First stage of the drive in a toy robot's boot; 200,000 a year.

- Motor: 9,000 rpm and 0.6 mN·m under load. Its knurled 2 mm shaft ends 9.5 mm from the mounting face, and a nose round it stands 1.6 mm proud.
- Driven wheel: acetal, 18 straight teeth of module 0.5 and 20°, 2.5 mm wide. Its axis crosses the shaft's at a right angle, 7.05 mm away and 7.0 mm from the mounting face.
- Ratio 18:1.
- With the motor off, the toy must stand still on its wheels.
- A child forcing the wheels can put 2 N of thrust along the shaft.
- Room: a gearbox wall 3.6 mm from the shaft's axis, and 14 mm from the mounting face to the floor.
- Silicone grease, closed box.

An 18-tooth wheel and a ratio of 18:1 call for a single thread with a lead of π × 0.5 = 1.57 mm. The centre distance leaves a pitch diameter of 5 mm and 0.05 mm of play. The lead angle is then 5.7°, shallow enough for friction to hold the toy at rest.

The wheel's teeth are straight, not angled to the thread. The thread is therefore 0.18 mm thinner at the pitch line, so that it doesn't bind in them.

It is 10 mm long, which keeps the mesh near its middle. The 1.97 mm bore is pressed on the knurled shaft, and about 1 mm of wall remains under the thread. Both ends taper down over 0.8 mm.

PA6 runs better on acetal than acetal on itself. At this volume the worm is moulded, parted through its axis with a slide for the bore.

The part in build123d (millimetres):

```python
"""Worm. z = 0 is its lower end, 11.9 mm below the motor's mounting face; +z points to the motor."""

import math
from itertools import pairwise
from build123d import *

MODULE = 0.5
WORM_D = 5
WORM_L = 10
LEAD = math.pi * MODULE
SHAFT_D = 2
HUB_BORE = SHAFT_D - 0.03
SKETCH = {"x": Plane.YZ, "y": Plane.XZ, "z": Plane.XY}  # outlines are (y, z), (x, z) and (x, y)


def edges_of(corners, grow, closed=True):
    """The lines and arcs of an outline through corners (u, v) or (u, v, radius), moved outward by grow."""
    spots = [Vector(c[0], c[1]) for c in corners]
    turn = math.copysign(1, sum(a.cross(b).Z for a, b in pairwise(spots + spots[:1])))
    bends = []
    for before, spot, after, corner in zip(spots[-1:] + spots, spots, spots[1:] + spots[:1], corners):
        come, go = (spot - before).normalized(), (after - spot).normalized()
        half = math.atan2(come.cross(go).Z, come.dot(go)) * turn / 2
        out = (come + go if abs(half) < 1.57 else go).normalized().cross(Vector(0, 0, turn))
        spot, sign = spot + out * (grow / math.cos(half)), math.copysign(1, half)
        r = max(corner[2] + sign * grow, 0.2) if len(corner) > 2 else 0
        reach = r * abs(math.tan(half))
        bends.append((spot - come * reach, spot - out * (sign * r * (1 / math.cos(half) - 1)), spot + go * reach))
    edges = []
    for bend, following in pairwise(bends + bends[:1] * closed):
        if (bend[0] - bend[2]).length > 1e-6:
            edges.append(Edge.make_three_point_arc(*bend))
        edges.append(Edge.make_line(bend[2], following[0]))
    return edges


def outline(corners, grow=0.0):
    return Wire(edges_of(corners, grow))


def turned(profile, axis="z", at=(0, 0)):
    """A body of revolution from corners (radius, place along the axis[, fillet])."""
    along, origin = Vector(*(float(axis == a) for a in "xyz")), SKETCH[axis].from_local_coords(at)
    across = Vector(0.6, 0, 0.8) if axis == "y" else Vector(0, 0, 1) if axis == "x" else Vector(1, 0, 0)
    return Solid.revolve(Plane(origin, across, across.cross(along)) * Face(outline(profile)), 360, Axis(origin, along))


tip, root, thin = WORM_D / 2 + MODULE, WORM_D / 2 - 1.1 * MODULE, 0.09  # the thread is thinned to run in straight teeth
gap = lambda r: LEAD / 4 + thin + (r - WORM_D / 2) * math.tan(math.radians(20))
profile = Plane.XZ * Face(outline([(root, -gap(root)), (tip + 0.1, -gap(tip + 0.1)), (tip + 0.1, gap(tip + 0.1)), (root, gap(root))]))
groove = Solid.sweep(profile, Edge.make_helix(LEAD, LEAD, WORM_D / 2), is_frenet=True)
with BuildPart() as worm:
    add(Rot(0, 0, 40) * turned([(0, 0), (root - 0.1, 0), (tip, 0.8), (tip, WORM_L - 0.8), (root - 0.1, WORM_L), (0, WORM_L)]))
    for turn in range(-1, 8):
        add(Pos(0, 0, turn * LEAD) * groove, mode=Mode.SUBTRACT)
    Hole(HUB_BORE / 2, WORM_L + 1)

result = worm.part
```
